- The friction ball of a lamp's aiming joint.
- It grips a steel stud for good. The stud's knurled head, 8 mm across and 6 mm high, is centred in the ball; a 3.9 mm neck leaves it upward.
- It enters its housing through a 15 mm bore and is pressed up against a conical lip, 25° off the axis, with a mouth of 12.2 mm.
- From below, a cup with a 90° conical seat and an 8 mm hole in its middle pushes with about 300 N.
- Locked, it must hold 0.55 N·m by friction. Released, it turns freely by hand. It leans 40° all round, and up to 90° where the neck enters a notch at the housing's back.
- Dry, indoors; 200,000 a year.

A sphere of 14 mm passes the bore with 0.5 mm a side and can't leave through the 12.2 mm mouth. The friction's lever grows with the ball's radius, so there is reason to fill the bore.

Glass-filled nylon, PA6-GF30, stands the pressure of lip and cup better than an unfilled plastic. It is moulded straight over the stud, so no thread or glue can work loose.

The plastic is 2.2 mm thick at the corners of the stud's head and 3.4 mm at the pole, under the gate's recess. The head is buried on all sides, and only the neck comes out.

The gate sits at the pole opposite the neck. That spot faces the hole in the cup when the ball is upright, so its mark stays off both seats up to a lean of about 30°. The ball leans further, to 40° all round and 90° in the notch, and on the way a proud mark would ride on the cup's seat, score it and spoil the grip. So the pole has a flat-bottomed recess 0.6 mm deep, 2 mm across at its floor and 2.9 mm at its rim, with the gate in its middle. The stub is kept under 0.5 mm and so stays at least 0.1 mm below the pole of the sphere. The recess flares by 45°, so that no sharp rim scrapes the cup. Where it crosses the seat, it takes at most 2.9 mm out of a contact line 31 mm long, and the rest carries the push.

The part in OpenSCAD (millimetres):

```openscad
// Ball.

$fn = 96;

BALL_D = 14;
NECK_FOOT_D = 3.9;
STUD_HEAD_D = 8;  // knurled head inside the ball
STUD_HEAD_H = 6;
STUD_FILLET = 0.5;
GATE_FLOOR_D = 2;  // recess for the gate's stub, at the pole opposite the neck
GATE_SINK = 0.6;

module stud_profile() {
    // fillet at the neck's foot
    offset(r = -STUD_FILLET) offset(delta = STUD_FILLET) {
        // head with rounded rims
        offset(r = STUD_FILLET) offset(delta = -STUD_FILLET)
            square([STUD_HEAD_D, STUD_HEAD_H], center = true);
        translate([-NECK_FOOT_D / 2, 0])
            square([NECK_FOOT_D, STUD_HEAD_H / 2 + BALL_D / 2]);
    }
}

module ball_stud() {
    rotate_extrude()
        intersection() {
            stud_profile();
            translate([0, -BALL_D]) square([BALL_D, 2 * BALL_D]);
        }
}

// flared by 45 degrees, so that its rim doesn't scrape the cup's seat
module gate_recess() {
    translate([0, 0, GATE_SINK - BALL_D / 2 - 1])
        cylinder(h = 1, r1 = GATE_FLOOR_D / 2 + 1, r2 = GATE_FLOOR_D / 2);
}

module ball() {
    difference() {
        sphere(d = BALL_D);
        ball_stud();
        gate_recess();
    }
}

ball();
```
